- Clamps four cables inside a robot's forearm, just before they turn off to the wrist's motors. The cables beyond it twist and bend; those in it must stay still.
- Two cables are Ø7 and two Ø6. They lie in a square, centres 7.2 mm apart, with a thin rubber wrap.
- They rest on a flat bar 16 mm wide, which runs across them.
- The bar can be threaded M4 anywhere up to 35 mm from the cables' middle; the screw heads are Ø7.
- A cover lies 34 mm above the bar.
- Loads: the cables' own pull, a few newtons.
- Dry and closed in. A fitter opens it to change cables.
- 150 a year.

The cables form a bundle that measures 14.2 mm over the two Ø7 ones. A strap shaped like a hat, 15 mm wide and 15 mm high inside, leaves just enough for the wrap to be squeezed and so to grip without cutting into the jackets. The Ø6 cables lie 0.9 mm from the strap, and the Ø7 ones 0.4 mm, so the wrap round the Ø6 ones must be 0.5 mm thicker, or they can slip.

It is laser cut from 1.21 mm DC01 and bent, then zinc plated. Four bends of 1.3 mm inner radius need no special tool. Thin steel is stiff enough for a few newtons, and 12 mm of width spreads the grip and stays within the 16 mm bar.

Each foot is 14 mm long, with a Ø4.5 hole 16.5 mm from the middle. There the Ø7 head clears the bend by 3 mm and lies flat. Two screws from above release the strap, so the cables needn't be threaded through it.

The model, in build123d:

```python
"""Wrist saddle."""

import math
from build123d import *

CLEARANCE = {3: 3.4, 4: 4.5, 5: 5.5, 6: 6.6, 8: 9, 10: 11, 12: 13.5}
TRUNK_D = 24
BUNDLE_D = 37
SADDLE_SIZES, SADDLE_STRIP, SADDLE_THICK = {"Cable saddle": TRUNK_D + 0.5, "Base saddle": BUNDLE_D, "Wrist saddle": 15}, 12, 1.21  # inside width and height


def saddle_holes(name):
    return [(0, s * (SADDLE_SIZES[name] / 2 + 9)) for s in (-1, 1)]


SADDLE_BEND, SADDLE_FOOT = 1.3, 14
name = "Wrist saddle"

half, height, t = SADDLE_SIZES[name] / 2, SADDLE_SIZES[name], SADDLE_THICK
with BuildPart() as strap:
    with BuildSketch(Plane.YZ) as section:
        Polygon((0, height), (half, height), (half, 0), (half + SADDLE_FOOT, 0), (half + SADDLE_FOOT, t), (half + t, t), (half + t, height + t), (0, height + t), align=None)
        at = lambda *points: [v for v in section.vertices() if any(math.dist((v.X, v.Y), p) < 0.01 for p in points)]
        fillet(at((half, height), (half + t, t)), SADDLE_BEND)
        fillet(at((half, 0), (half + t, height + t)), SADDLE_BEND + t)
        mirror(about=Plane.YZ)
    extrude(amount=SADDLE_STRIP / 2, both=True)
    with Locations(*saddle_holes(name)):
        Cylinder(CLEARANCE[4] / 2, 3 * t, mode=Mode.SUBTRACT)

result = strap.part
```
